A canner's lid is lifted, sometimes stuck, by one hand on this handle: 100 N upward. The lid may be at 121 °C. Sizes are from the middle of the plane on which two steel legs stand.

- Legs: strips 2 mm thick and 14 mm wide. The outer faces of their posts are 60.5 mm either side of the middle. At the top, 38.5 mm up, each turns inward for 13 mm, with a 3 mm hole in the turned part.
- The lid's crown rises 4.5 mm above the plane at the middle.
- Finger room over the lid: at least 28 mm.
- A gauge starts 82 mm from the middle on one side, and a moving weight 88 mm on the other.
- Top no higher than 100 mm.
- 20,000 a year.

Phenolic stays hard and cool enough to hold above a hot lid. It is compression moulded over the legs' turned ends; the plastic flows through their holes and locks them in, so no screw shows in the grip.

The handle is 133 mm long, which covers both legs and stays 15 mm clear of the gauge. Its top is an arch of 135 mm radius, 58.5 mm up at the middle. The underside has four finger grooves. Over the crown the finger room is 34 to 37 mm, and at the ends of the grip about 31.

At the middle the section is 19.5 mm deep and 22 mm wide, narrowing to about 15 below. With 100 N between legs 119 mm apart, bending is 100 × 119 / 4 = 2,975 N mm, or about 3 MPa, which is low even for a brittle plastic. The handle is moulded on its side and parted along its middle, with 3 degrees of draft on the grooves.

The model, in CadQuery:

```python
"""Top handle."""

from math import radians, tan
import cadquery as cq

LEG_X = 60.5
LEG_SCREW_X = 49.5
LEG_T = 2
LEG_W = 14
LEG_BEND = 2
LEG_H = 38.5
TANG_L = 13
TANG_HOLE = 3
TANG_HOLE_AT = 4.5
TANG_CORNER = 2
FOOT_SLOT = 7.8  # under the screw's head: the legs close in 0.4 each as the moulding shrinks
HANDLE_L, HANDLE_W, HANDLE_TOP, HANDLE_UNDER, HANDLE_ARCH = 133, 22, 58.5, 33, 135
HANDLE_CROWN, HANDLE_LAND, HANDLE_KEEL = 6.5, 1.5, 17
FINGERS = [(0, 39), (11, 41.5), (21.5, 39), (33, 39.5), (47, HANDLE_UNDER)]  # cusp, groove, cusp, groove, end
SCREW_HOLE = 6.6


def slope(angle):
    return tan(radians(angle))


def make_handle_leg():
    """Its origin is on the seat, on the screw."""
    post = LEG_X - LEG_SCREW_X  # the post's outer face
    tang_tip = post - TANG_L
    bend = LEG_BEND + LEG_T
    leg = (
        cq.Workplane("XZ")
        .moveTo(0, 0)
        .hLineTo(post - bend)
        .tangentArcPoint((bend, bend))
        .vLineTo(LEG_H - bend)
        .tangentArcPoint((-bend, bend))
        .hLineTo(tang_tip)
        .vLine(-LEG_T)
        .hLineTo(post - bend)
        .tangentArcPoint((LEG_BEND, -LEG_BEND))
        .vLineTo(bend)
        .tangentArcPoint((-LEG_BEND, -LEG_BEND))
        .hLineTo(0)
        .close()
        .extrude(LEG_W / 2, both=True)
        .edges("|Z and <X")
        .fillet(TANG_CORNER)
    )
    foot = cq.Workplane("XY").circle(LEG_W / 2).extrude(LEG_T)
    slot = cq.Workplane("XY").slot2D(FOOT_SLOT, SCREW_HOLE).extrude(LEG_T)
    hole = (
        cq.Workplane("XY", origin=(tang_tip + TANG_HOLE_AT, 0, LEG_H))
        .circle(TANG_HOLE / 2)
        .extrude(-LEG_T)
    )
    return leg.union(foot).cut(slot).cut(hole)


def handle_body():
    """The top handle without the room for its legs."""
    half, crease, keel = HANDLE_W / 2, HANDLE_TOP - HANDLE_CROWN, HANDLE_TOP - HANDLE_UNDER
    crown_radius = (half**2 + HANDLE_CROWN**2) / (2 * HANDLE_CROWN)
    axis = HANDLE_TOP - HANDLE_ARCH
    arch = (
        cq.Workplane("YZ")
        .moveTo(0, HANDLE_TOP)
        .radiusArc((half, crease), crown_radius)
        .lineTo(half, crease - HANDLE_LAND)
        .lineTo(half - keel * slope(HANDLE_KEEL), crease - keel)
        .lineTo(0, crease - keel)
        .mirrorY()
        .revolve(360, (0, axis), (1, axis))
    )
    end = HANDLE_L / 2
    left = [(-x, z) for x, z in FINGERS]
    outline = (
        cq.Sketch()
        .arc(*FINGERS[:3])
        .arc(*FINGERS[2:])
        .segment(FINGERS[-1], (end, HANDLE_UNDER))
        .segment((end, HANDLE_UNDER), (end, HANDLE_UNDER + 5))
        .segment((end, HANDLE_UNDER + 5), (end - 20, HANDLE_TOP + 5))
        .segment((end - 20, HANDLE_TOP + 5), (20 - end, HANDLE_TOP + 5))
        .segment((20 - end, HANDLE_TOP + 5), (-end, HANDLE_UNDER + 5))
        .segment((-end, HANDLE_UNDER + 5), (-end, HANDLE_UNDER))
        .segment((-end, HANDLE_UNDER), left[4])
        .arc(left[4], left[3], left[2])
        .arc(left[2], left[1], left[0])
        .assemble()
        .vertices(">X or <X")
        .fillet(2)
        .reset()
        .wires()
        .val()
    )
    depth = half + 1
    drafted = outline.offset2D(-depth * slope(3), "intersection")[0].translate(cq.Vector(0, 0, depth))
    return (
        cq.Workplane(obj=cq.Solid.makeLoft([outline, drafted]))
        .rotate((0, 0, 0), (1, 0, 0), 90)
        .mirror("XZ", union=True)
        .intersect(arch)
    )


body, leg = handle_body(), make_handle_leg().translate((LEG_SCREW_X, 0, 0))
result = body.cut(leg).cut(leg.rotate((0, 0, 0), (0, 0, 1), 180))
```
